Please design the gear that a servo motor carries to turn a robot's base. Measure everything from the end of the motor shaft, positive toward the motor.

The shaft is 22 mm in diameter, with a 25 mm shoulder at 24 mm. Its key is 6 mm wide, stands 2.5 mm above the shaft and runs from 2 to 21 mm. The driven gear has module 2, 80 teeth, a 20° pressure angle and no profile shift; it occupies 0 to 12 mm, and its axis is 102 mm away. The pocket round the shaft is 52 mm in diameter, with its floor at −2.5 mm.

Torque is 4.8 N m rated and 12 N m peak, reversing, at up to 4,730 rpm in grease. The gear must not creep along the shaft. It is fitted before the motor goes in. We build 800 robots a year, with one each.

A 102 mm centre distance at module 2 needs 102 teeth in all, so this gear has 22. Its 48 mm tip circle leaves 2 mm to the pocket.

At peak, the tooth force is 12 / 0.022 = 545 N. Over the 12 mm of shared face, with a form factor of 0.33, that is 545 / (12 × 2 × 0.33) = 69 MPa. Bending is easy; wear from constant reversing is the concern, so I use 42CrMo4 with induction-hardened teeth. The blank is turned, broached and hobbed, and the bore is ground after hardening.

The teeth are 14 mm wide and overlap the driven gear by 1 mm at each end, which absorbs axial error. A 36 mm hub continues to the shaft's shoulder. It holds an M5 set screw opposite the key, clear of the teeth, to stop creep. The teeth are thinned by 0.1 mm for backlash.

CAD program (CadQuery, mm):

```python
"""J1 pinion. z = 0 is its toothed end, 1 mm beyond the end of the motor shaft (-1 mm in the brief); z points toward the motor."""

import math
import cadquery as cq

KEY_PLAY = 0.3
SHAFT = 22
KEY_WIDTH, KEY_HIGH = 6, 2.5  # DIN 6885: width, height above the shaft
MODULE, TEETH, BACKLASH = 2, 22, 0.1
TOOTH_LENGTH = 14
J1_PINION_BLANK = [(11.5, 0), (24, 0), (24, 14), (18, 14), (18, 24.5), (17.5, 25), (11.5, 25), (11, 24.5), (11, 0.5)]
SET_SCREW_D, SET_SCREW_Z = 5, 19.5


def polar(r, angle):
    return r * math.cos(math.radians(angle)), r * math.sin(math.radians(angle))


def flank(module, teeth, backlash):
    """Radius and half angle of a 20 degree involute tooth, from its root to its tip."""
    pitch, pressure = module * teeth / 2, math.radians(20)
    base, root, tip = pitch * math.cos(pressure), pitch - 1.25 * module, pitch + module
    at_base = (module * math.pi / 2 - backlash) / (2 * pitch) + math.tan(pressure) - pressure
    radii = [base, (base + tip) / 2, tip]
    points = [(r, math.degrees(at_base - math.tan(math.acos(base / r)) + math.acos(base / r))) for r in radii]
    return [(root, points[0][1])] + points


def tooth_gaps():
    """Tooth gaps all round; a tooth is centred on +x."""
    side = [polar(r, 180 / TEETH - a) for r, a in flank(MODULE, TEETH, BACKLASH)]
    other = [(x, -y) for x, y in side]
    gap = (
        cq.Workplane("XY")
        .moveTo(*other[0])
        .lineTo(*other[1])
        .threePointArc(other[2], other[3])
        .lineTo(other[3][0] + MODULE, other[3][1])
        .lineTo(side[3][0] + MODULE, side[3][1])
        .lineTo(*side[3])
        .threePointArc(side[2], side[1])
        .lineTo(*side[0])
        .close()
        .extrude(TOOTH_LENGTH)
    )
    return (
        cq.Workplane("XY")
        .polarArray(0, 180 / TEETH, 360, TEETH)
        .eachpoint(lambda loc: gap.val().moved(loc))
    )


blank = cq.Workplane("XZ").polyline(J1_PINION_BLANK).close().revolve(360, (0, 0, 0), (0, 1, 0))
keyway = cq.Workplane("XY").box(
    SHAFT / 2 + KEY_HIGH + KEY_PLAY, KEY_WIDTH, 25, centered=(False, True, False)
)
set_screw = cq.Workplane("YZ", origin=(0, 0, SET_SCREW_Z)).circle(SET_SCREW_D / 2).extrude(-20)

result = blank.cut(tooth_gaps()).cut(keyway).cut(set_screw)
```
